- Joins the piston rod of a vertical press cylinder to the heater assembly hanging below.
- Datum: rod axis; y to the rear.
- Rod: M16 x 1.5, with a nut on each side of this piece. The upper nut presses through a toothed washer of 26 mm outside diameter.
- Below lies a 12 mm insulating slab with a 30 mm hole round the lower nut.
- Three M6 studs come up through the slab at (0, -37) and (±51, 35), with washers and nuts on top.
- A guide rod with an M8 end stands at (40, 50) and stops the heater from turning.
- Load: 2,490 N downward while pressing; about 43 N of hanging weight when open.
- Warm air from a 220 °C tool below; no painted surface wanted here.
- One per machine, 150 machines a year.

The press force enters at a 26 mm washer and leaves at the edge of a 30 mm hole, so the plate bridges only 2 mm all round. Shear there is 2,490 / (π x 30 x 3) = 9 MPa at 3 mm thickness. A thicker plate would only add weight to the ram.

I use 304 stainless: it needs no coat in the warm air, and it conducts heat poorly. Laser cutting makes the outline and every hole in one go, and tumbling takes off the burrs. There is no bend and no thread.

The outline is a five-cornered shield drawn round the three studs and the guide rod, 124 mm wide, with 10 mm corners. It leaves more than 6 mm of metal beside each hole.

All holes have clearance: 16.5 for the rod, 6.6 for the studs and 8.5 for the guide rod. The guide rod can then find its bush before its nut is tightened.

CAD program (build123d, mm):

```python
"""Rod plate."""

from math import radians, sin, tan
from build123d import *

GUIDE_ROD = (40, 50)
STUDS = [(0, -37), (51, 35), (-51, 35)]
ROD_PLATE_T = 3
ROD_PLATE_OUTLINE = [(0, -54, 10), (62, 33, 10), (62, 61, 10)]
DOWN = (Align.CENTER, Align.CENTER, Align.MAX)


def outline(*corners):
    """A face through corners (x, y) or (x, y, radius)."""
    points, runs = [Vector(*c[:2]) for c in corners], []
    for k, corner in enumerate(corners):
        p = points[k]
        if len(corner) < 3 or not corner[2]:
            runs.append([p])
            continue
        a, b = (points[k - 1] - p).normalized(), (points[(k + 1) % len(points)] - p).normalized()
        half, r = radians(a.get_angle(b)) / 2, corner[2]
        runs.append([p + a * (r / tan(half)), p + (a + b).normalized() * (r / sin(half) - r), p + b * (r / tan(half))])
    edges = []
    for before, run in zip(runs[-1:] + runs, runs):
        if (run[0] - before[-1]).length > 1e-6:
            edges.append(Edge.make_line(before[-1], run[0]))
        if len(run) == 3:
            edges.append(Edge.make_three_point_arc(*run))
    face = Face(Wire(edges))
    return face if face.normal_at().Z > 0 else -face


def symmetric(*half):
    """A face from the corners of its +x half."""
    return outline(*half, *[(-c[0], *c[1:]) for c in half[::-1] if c[0]])


def drill(d, points, plane=Plane.XY, depth=None):
    """Holes in the part being built: right through, or from the plane down to depth."""
    with Locations(*[plane.location * Pos(*p) for p in points]):
        Cylinder(d / 2, depth or 2000, align=DOWN if depth else Align.CENTER, mode=Mode.SUBTRACT)


with BuildPart() as plate:
    extrude(symmetric(*ROD_PLATE_OUTLINE), ROD_PLATE_T)
    drill(16.5, [(0, 0)])
    drill(6.6, STUDS)
    drill(8.5, [GUIDE_ROD])

result = plate.part
```
